A pool cleaner's pump needs a rotor that lifts at least 16 m³/h straight up through a short duct, at 2,800 rpm and 0.22 N m, turning anticlockwise seen from above. The steel shaft ends in a 6 mm round with one flat, 5 mm across, which stands 9 mm above a 12 mm washer and has an M3 thread in its end; taking the washer's top as zero, the duct's bore of 70 to 71 mm runs from 11 mm below to 25 mm above, a fixed seal housing 26 mm across ends 18 mm below, and an outlet grille begins 25 mm above. Sand and hair come through with the water, and 20,000 are needed a year.

Much flow at little pressure calls for an axial rotor. I make it 68 mm across, which leaves a little over 1 mm to the duct for sand. Its pitch is 46 mm: at 2,800 rpm the open ring of 3,380 mm² would pass 26 m³/h without slip, so 16 m³/h needs about 60% of that.

Four left-handed blades lift the water in this sense of rotation. Seen from above they don't overlap, so a plain two-part mould frees them, with its parting climbing the middle of each blade. From each blade to the next the parting runs back steeply across the hub. Above it the hub's side narrows upward; everywhere below it, between the blades too, it leans the other way, by 0.6°, and narrows to 18 mm across at the skirt's edge. A hub that widened downward all the way would be an undercut of up to 0.14 mm where the lower half of the mould shapes it. The two slopes leave a ledge at the parting between the blades, less than 0.2 mm deep. Glass-filled PP keeps them stiff and takes up hardly any water. Their roots are 8 mm wide on a flat 8 mm from the axis, so they end inside the round hub: at 11 mm the corners would stand about 0.6 mm off it and leave nicks that catch hair.

The hub is 18 to 18.5 mm in diameter and 18 mm high. Its upper half sits on the shaft and its lower half is a skirt round washer and shaft. Four crush ribs in the bore, two of them on the flat, take up the play that would rattle. The hub ends flush with the shaft, so the screw tightens on steel and doesn't creep loose. A 9 mm washer under its head keeps the hub on: the head alone, 5.6 mm across, is narrower than the shaft.

The model, in CadQuery:

```python
"""Impeller. z = 0 is the edge of its skirt; the hub inside it bears on the washer that lies on the shaft's shoulder."""

import math
import cadquery as cq

WALL = 3
DRAFT = 0.6  # usual draft of mouldings, degrees
SIDES = (1, -1)
IMPELLER_Z = 158
IMPELLER_D = 68
IMPELLER_H = 18
BLADES = 4
BLADE_PITCH = 46
PUMP_END, HUB_TIGHT = (6, 5), 0.04  # the shaft's end and its flat, which are pressed into the hub
IMPELLER_SEAT = 167


def flatted(d, across, z):
    """A round with one flat, on +x, drawn at the height z."""
    flat = across - d / 2
    half = math.sqrt((d / 2) ** 2 - flat**2)
    return cq.Workplane("XY", origin=(0, 0, z)).moveTo(flat, half).threePointArc((-d / 2, 0), (flat, -half)).close()


def around(shape):
    """One copy of a shape for each blade."""
    return [shape.rotate((0, 0, 0), (0, 0, 1), i * 360 / BLADES) for i in range(BLADES)]


BLADE_HUB, BLADE_CHORD = 9, ((8, 8), (21, 25), (IMPELLER_D / 2 + 1, 38))  # radius and chord; the root ends inside the round hub


def blade_section(r, chord, profile):
    """A section of a blade at the radius r; profile is in shares of the chord, and heights from the helix."""
    rise = -BLADE_PITCH / (math.tau * r)  # left-handed: turning anticlockwise from above, it lifts the water
    points = [cq.Vector(r, f * chord, IMPELLER_H / 2 + f * chord * rise + h) for f, h in profile]
    return cq.Wire.makePolygon(points, close=True)


blade_profile = [(-0.5, -0.6), (0, -1.2), (0.5, -0.6), (0.5, 0.6), (0, 1.2), (-0.5, 0.6)]
wing = cq.Workplane(obj=cq.Solid.makeLoft([blade_section(r, c, blade_profile) for r, c in BLADE_CHORD]))
wing = wing.intersect(cq.Workplane("XY").circle(IMPELLER_D / 2).extrude(IMPELLER_H))

seat = IMPELLER_SEAT - IMPELLER_Z


def section(more):
    """The shaft's end, larger by more, at the seat."""
    return flatted(*(size + more for size in PUMP_END), seat)


# drafted, with four straight crush ribs that grip the shaft over its whole length, two of them on its flat
bore = section(0.3).extrude(IMPELLER_H - seat, taper=DRAFT)
rib = cq.Workplane("XY").box(PUMP_END[0], 1.1, 3 * IMPELLER_H, centered=(False, True, True))
for angle in (35, 130):
    for s in SIDES:
        bore = bore.cut(rib.rotate((0, 0, 0), (0, 0, 1), s * angle))
bore = bore.union(section(-HUB_TIGHT).extrude(IMPELLER_H - seat))
bore = bore.union(section(0.7).extrude(0.4, taper=45))

# one blade's share of the mould's lower half: its top follows the middle of the root, and falls steeply to the blade before
below = cq.Workplane("YZ", origin=(3, 0, 0)).polyline([(-10.7, -0.5), (11.3, -0.5), (-4.4, 12.7)]).close().extrude(9)

# cuts the hub below the parting, so that it narrows downward there
core = cq.Solid.makeCone(
    BLADE_HUB, BLADE_HUB + IMPELLER_H * math.tan(math.radians(DRAFT)), IMPELLER_H, pnt=cq.Vector(0, 0, -1)
)
relief = below.cut(cq.Workplane(obj=core))

impeller = (
    cq.Workplane("XZ")
    .polyline([
        (0, seat), (5.3, seat), (5.4, IMPELLER_H - WALL), (BLADE_HUB - 2, IMPELLER_H - WALL),
        (BLADE_HUB - 1.8, 0), (BLADE_HUB + 0.3, 0), (BLADE_HUB + 0.1, IMPELLER_H), (0, IMPELLER_H),
    ])
    .close()
    .revolve(360, (0, 0, 0), (0, 1, 0))
    .faces(">Z").edges().fillet(2)
)
for share in around(relief):
    impeller = impeller.cut(share)
for blade in around(wing):
    impeller = impeller.union(blade)
impeller = impeller.cut(bore)

result = impeller
```
